Base of a pool cleaner, 20,000 a year, in chlorinated water. Coordinates in mm: x across from the middle, y rearward, z up from the pool floor.

- Brushes Ø85, 260 long, turn at (y, z) = (-163.8, 42.2) and (181.4, 42.0).
- Side brackets take five 4.2 mm screws per flank, flanks at x ±157: (y, z) = (-104, 66), (-40, 40), (-40, 95), (108, 36), (108, 70).
- The motor unit is lowered in on four legs, Ø10 at their feet, at x ±92, y -92 and -58, ending at z 21. Its Ø27 shaft housings pass the flanks at (-116.2, 107.8).
- A basket, 227 × 111 at its foot, centred at y 73, rides on four Ø10 springs between z 21 and 35, at x ±103, y 29 and 117.
- The shell's screw bosses end at z 192 (x ±150, y -88.5) and z 158.5 (x ±143, y 154). They are served from below with the brushes on, and share 150 N. A 2.5 mm deck closes the tub and lies between its brim and the bosses at z 158.5.
- Water enters below the basket and drains at the rear. A soft skirt hangs under the floor on eight Ø4 studs, at x ±26 and ±78, y 42 and 104. A seal, stretched over a rib round the intake, presses on the basket. A rubber flap on four Ø4 studs, at x ±22 and ±66, y 169, shuts the drain while the pump draws.

Everything hangs on this part, so I make it one open tub, injection moulded in PP, which pool chemicals leave alone. The floor is 3 mm thick. The flanks are upright outside, where slides form the bracket bosses, and lean inside for draft, from 2.4 mm at the brim to 3.9 mm at the floor.

The front is an arch of 46 mm radius about the brush's axis, 3.5 mm clear of the fins. The rear wall leans out at 45° over the other brush and holds ten drain slots.

The shaft housings stick out sideways, so the flanks have slots open to the top and the motor unit drops straight in. Its left leg sockets are round and locate it. The right ones are 1.8 mm longer, for the scatter of shrinkage.

Two hollow towers rise to z 192, and a channel in each flank leads the screwdriver up to them past the brush. A 150 × 22 mm intake ends in a neck at z 42.

The part in CadQuery (millimetres):

```python
"""Chassis."""

import math
import cadquery as cq

DRAFT = 0.6  # least draft of the mouldings
WALL = 2.5
SLOTTED = 1.8  # far from its round seats, a moulding's sockets and screw holes are so much longer than wide, for the scatter of shrinkage
SIDES = (-1, 1)
WHEEL_R = 67.5
BAND = 4
RIB_H = 3.5
FRONT_AXLE = (-140, WHEEL_R + BAND + RIB_H)  # (y, z), as all axles
RING_M = 2.25
RING_TEETH = 48
PINION_TEETH = 12
PINION_ANGLE = 54  # the drive pinion stands behind and above the wheel's axis, the roller gear opposite
PINION_REACH = RING_M * (RING_TEETH - PINION_TEETH) / 2


def polar(centre, reach, angle):
    return (centre[0] + reach * math.cos(math.radians(angle)), centre[1] + reach * math.sin(math.radians(angle)))


SHAFT_AXLE = polar(FRONT_AXLE, PINION_REACH, PINION_ANGLE)
ROLLER_AXLE = polar(FRONT_AXLE, -PINION_REACH, PINION_ANGLE)
CHASSIS_X, FLOOR_Z, FLOOR, BRIM_Z, BRIM = 157, 18, 3, 156, 3
BRACKET_SCREWS, BRACKET_BOSS = [(-104, 66), (-40, 40), (-40, 95), (108, 36), (108, 70)], 12
INTAKE, NECK_Z = (150, 22), 42
SEAL_RIB = 11
SEAL_RIB_H = 9
SKIRT_STUDS = [(x, s * 31) for x in (-78, -26, 26, 78) for s in SIDES]
DRAIN_FOOT, DRAIN_STUDS, DRAIN_STUD_Y = (138.5, 68), (-66, -22, 22, 66), 169  # the 45 degree rear wall
TOWER_Z = 192
TOWERS, CORNER_SCREWS = [(s * 150, -88.5) for s in SIDES], [(s * 143, 154) for s in SIDES]  # the shell's screws, reached from below with tracks and brushes on
RIM_Z = 222
SHELL_WALL = 3.1
SHELL_ROWS = {
    95: [(0, -202), (58, -199), (110, -189), (150, -170), (177, -132), (190, -75), (190, -15), (184, 47), (177, 104), (167, 150), (150, 182), (122, 200), (72, 208), (0, 211)],
    155: [(0, -184), (55, -182), (105, -173), (142, -156), (167, -123), (178, -73), (178, -15), (174, 45), (168, 100), (159, 145), (143, 175), (117, 193), (70, 201), (0, 204)],
    RIM_Z: [(0, -155), (48, -153), (92, -145), (123, -130), (144, -104), (152, -66), (151, -14), (147, 40), (141, 92), (133, 134), (120, 159), (99, 175), (62, 183), (0, 185)],
}
NOSE_D = 27
TUB_LEGS = [(s * 92, y) for y in (-92, -58) for s in SIDES]
BASKET_Y = 73
BASKET = (232, 116)
SPRING_SEATS = [(s * 103, t * 44) for s in SIDES for t in SIDES]
BASKET_SPRING = (10, 0.8)
PILOT = {2.9: 2.4, 3.5: 2.9, 4.2: 3.5, 4.8: 4}  # cored holes for thread-forming screws, at their mouths
ALONG_X = cq.Location(cq.Plane.named("YZ"))  # local x, y, z are y, z, x


def tan(angle):
    return math.tan(math.radians(angle))


def place(solid, points):
    """Copies of a solid at points or locations."""
    return cq.Workplane("XY").pushPoints(points).eachpoint(lambda loc: solid.moved(loc))


def peg(d, z0, z1, draft=DRAFT):
    """A round boss or pocket: d across at z0, narrowing toward z1."""
    base, up, h = cq.Vector(0, 0, z0), cq.Vector(0, 0, z1 - z0), abs(z1 - z0)
    if draft:
        return cq.Solid.makeCone(d / 2, d / 2 - h * tan(draft), h, base, up)
    return cq.Solid.makeCylinder(d / 2, h, base, up)


def hole(d, z0, z1):
    return peg(d, z0, z1, 0)


def oblong(d, stretch, z0, z1, draft=DRAFT):
    """A peg that is drawn out along x by stretch."""
    if not stretch:
        return peg(d, z0, z1, draft)
    end_d = d - 2 * abs(z1 - z0) * tan(draft)
    return (
        cq.Workplane("XY", origin=(0, 0, z0))
        .slot2D(stretch + d, d)
        .workplane(offset=z1 - z0)
        .slot2D(stretch + end_d, end_d)
        .loft(ruled=True)
        .val()
    )


def pilot(screw, mouth, end):
    return peg(PILOT[screw], mouth, end)


def shape(points, z=0):
    """A polygon at height z; a third number rounds that corner."""
    face = cq.Face.makeFromWires(cq.Wire.makePolygon([cq.Vector(*p[:2]) for p in points], close=True))
    for x, y, r in (p for p in points if len(p) > 2 and p[2]):
        corner = min(face.Vertices(), key=lambda v: (v.Center() - cq.Vector(x, y)).Length)
        face = face.fillet2D(r, [corner])
    return face.moved(cq.Location((0, 0, z)))


def mirrored(half):
    return [*half, *[(-p[0], *p[1:]) for p in reversed(half) if p[0]]]


def pad(x0, x1, y0, y1, z, r=0):
    return shape([(x0, y0, r), (x1, y0, r), (x1, y1, r), (x0, y1, r)], z)


def bar(x0, x1, y0, y1, z0, z1, r=0, draft=DRAFT):
    """A rib, block or pocket: its sizes hold at z0, and it narrows toward z1."""
    (x0, x1), (y0, y1), e = sorted((x0, x1)), sorted((y0, y1)), abs(z1 - z0) * tan(draft)
    foot, head = pad(x0, x1, y0, y1, z0, r), pad(x0 + e, x1 - e, y0 + e, y1 - e, z1, r and r - e)
    return cq.Solid.makeLoft([foot.outerWire(), head.outerWire()], True)


def slab(size, z0, z1, r=0, draft=DRAFT, grow=0):
    """A bar about the origin."""
    return bar(-size[0] / 2 - grow, size[0] / 2 + grow, -size[1] / 2 - grow, size[1] / 2 + grow, z0, z1, r, draft)


def across(face, x0, x1):
    """A side view (y, z), run from x0 to x1."""
    return cq.Solid.extrudeLinear(face.moved(cq.Location((0, 0, x0))), cq.Vector(0, 0, x1 - x0)).moved(ALONG_X)


def outline(half, z, inset):
    """A smooth closed outline at height z through mirrored points, set in by inset."""
    points = [cq.Vector(x, y, z) for x, y in mirrored(half)]
    parameters = list(range(len(points) + 1))
    line = cq.Edge.makeSpline(points, periodic=True, parameters=parameters)
    tangents = [line.tangentAt(i, mode="parameter") for i in range(len(points))]
    points = [p + cq.Vector(-t.y, t.x, 0) * inset for p, t in zip(points, tangents)]
    return cq.Wire.assembleEdges([cq.Edge.makeSpline(points, periodic=True, parameters=parameters)])


def on_axle(side, axle, x):
    """A place on an axle, local z pointing out of that side."""
    return cq.Location(cq.Plane((side * x, *axle), (0, 1, 0), (side, 0, 0)))


def shell_body(inset):
    return cq.Solid.makeLoft([outline(half, z, inset) for z, half in SHELL_ROWS.items()])


def chassis_plan(z, side, end, knee):
    """The chassis from above, set in by side along its flanks, by end at front and rear, by knee where the corners begin."""
    return shape(mirrored([(70, -175 + end, 40), (128 - 0.4 * end, -160 + end, 25), (CHASSIS_X - side, -131 + knee), (CHASSIS_X - side, 132 - knee), (111 - 0.4 * end, 178 - end, 30)]), z)


def chassis_body(part=0.0):
    """The outside of the tub at 0, its inside at 1."""
    arch, top = 46, BRIM_Z + (part > 0)
    corner = (ROLLER_AXLE[0] + arch * tan(40), ROLLER_AXLE[1] + arch)
    side_view = shape([(-210, 180), (-210, corner[1]), (*corner, arch), (corner[0] + (corner[1] - FLOOR_Z) * tan(10), FLOOR_Z, 8),
                       (DRAIN_FOOT[0] - 1.5, FLOOR_Z, 8), (*DRAIN_FOOT, 8), (DRAIN_FOOT[0] + 70, DRAIN_FOOT[1] + 70), (DRAIN_FOOT[0] + 70, 180)])
    if part:
        side_view = cq.Face.makeFromWires(side_view.outerWire().offset2D(-FLOOR * part, "intersection")[0])
    plans = [chassis_plan(FLOOR_Z - 1, 3.9 * part, 2.8 + 2.8 * part, 2.8 + 1.4 * part), chassis_plan(top, 2.4 * part, 2.8 * part, 1.4 * part)]
    body = cq.Solid.makeLoft([plan.outerWire() for plan in plans], True)
    return cq.Workplane(obj=body).intersect(across(side_view, -170, 170))


def nose_slot():
    """Down these slots the motor unit's shaft housings slide. They end 0.3 clear of the bottom, since the legs carry the unit."""
    half, top, seat_z = NOSE_D / 2 + 0.3, BRIM_Z + 4, SHAFT_AXLE[1] - NOSE_D / 2 - 0.3
    return shape(mirrored([(half, seat_z, 13), (half + 0.7, top)])).moved(cq.Location((SHAFT_AXLE[0], 0, 0)))


floor = FLOOR_Z + FLOOR
brim = shell_body(SHELL_WALL + 0.4).intersect(cq.Face.makePlane(500, 500, cq.Vector(0, 0, BRIM_Z), cq.Vector(0, 0, 1))).Faces()[0]
chassis = cq.Workplane(obj=cq.Solid.extrudeLinear(brim, cq.Vector(0, 0, -BRIM)))
for side in SIDES:  # draft for the side slides
    chassis = chassis.cut(
        cq.Workplane("XZ")
        .polyline([(side * CHASSIS_X, BRIM_Z - BRIM), (side * 187, BRIM_Z - BRIM + 30 * tan(DRAFT)), (side * 187, 140), (side * CHASSIS_X, 140)])
        .close()
        .extrude(210, both=True)
    )
chassis = chassis.union(chassis_body()).cut(chassis_body(1)).cut(across(nose_slot(), -190, 190))

# a channel in each flank leads the driver up to a tower
towers = [cq.Location((x, y, 0), (0, 0, 1), 180 * (x < 0)) for x, y in TOWERS]
chassis = (
    chassis
    .union(place(bar(-9.4, CHASSIS_X - abs(TOWERS[0][0]) - 0.2, -9.2, 9.2, FLOOR_Z + 1, BRIM_Z), towers))
    .union(place(peg(14.6, BRIM_Z, TOWER_Z), towers))
    .cut(place(bar(-6.8, 10, -6.6, 6.6, FLOOR_Z, BRIM_Z - BRIM), towers))
    .cut(place(peg(9.8, BRIM_Z - BRIM, TOWER_Z - BRIM), towers))
    .cut(place(hole(4.6, BRIM_Z, TOWER_Z), towers))
)

# guides of the basket, with a lead-in
guides = cq.Workplane("XY")
for a, b in ((a, b) for a in SIDES for b in SIDES):
    guides = guides.union(bar(a * (BASKET[0] / 2 - 1.3), a * CHASSIS_X, b * 38 - 1.4, b * 38 + 1.4, floor - 1, 62))
    guides = guides.union(bar(a * 60 - 1.4, a * 60 + 1.4, b * (BASKET[1] / 2 - 1.6), b * (BASKET[1] / 2 + 8), floor - 1, 62))
guides = guides.cut(slab(BASKET, 63, 50, draft=25, grow=3.6)).translate((0, BASKET_Y, 0))
chassis = chassis.union(guides.intersect(chassis_body(0.5)))

brackets = [on_axle(s, p, CHASSIS_X) for s in SIDES for p in BRACKET_SCREWS]
chassis = chassis.union(place(peg(9, 0, BRACKET_BOSS), brackets)).cut(place(pilot(4.2, BRACKET_BOSS, 0), brackets))

basket = cq.Location((0, BASKET_Y, 0))
spring_seats = [(x, BASKET_Y + y) for x, y in SPRING_SEATS]
skirt_studs = [(x, BASKET_Y + y) for x, y in SKIRT_STUDS]
chassis = (
    chassis
    .union(slab(INTAKE, floor - 1, floor + SEAL_RIB_H, r=SEAL_RIB + 3, grow=SEAL_RIB).moved(basket))  # carries the intake seal
    .cut(slab(INTAKE, floor + SEAL_RIB_H, floor, r=SEAL_RIB + 1, grow=SEAL_RIB - 2).moved(basket))
    .union(slab(INTAKE, floor - 1, NECK_Z, r=5.5, grow=WALL + 0.3).moved(basket))
    .cut(slab(INTAKE, FLOOR_Z, NECK_Z, r=3, grow=0.3).moved(basket))
    .union(place(peg(BASKET_SPRING[0] - 2 * BASKET_SPRING[1] + 0.3, floor - 1, floor + 4), spring_seats))
    .cut(place(peg(4.2, FLOOR_Z, floor + 1.5), spring_seats))
    .cut(place(hole(4, FLOOR_Z, floor), skirt_studs))
)

for x, y in TUB_LEGS:  # the left sockets locate the motor unit, the right ones are slots
    stretch = SLOTTED * (x > 0)
    chassis = (
        chassis
        .union(place(oblong(14, stretch, floor - 1, floor + 3), [(x, y)]))
        .cut(place(oblong(10.3, stretch, floor + 3, floor), [(x, y)]))
        .cut(place(oblong(4.6, stretch, FLOOR_Z, floor, 0), [(x, y)]))
    )

# drain grid
drain = cq.Workplane("XY", origin=(0, 154.5, 60)).rarray(15, 1, 10, 1).rect(11, 15).extrude(50).edges("|Z").fillet(2)
chassis = (
    chassis
    .cut(drain)
    .cut(place(hole(4, 80, 112), [(x, DRAIN_STUD_Y) for x in DRAIN_STUDS]))
    .cut(place(hole(4.6, BRIM_Z - BRIM - 1, BRIM_Z), CORNER_SCREWS))
)

result = chassis
```
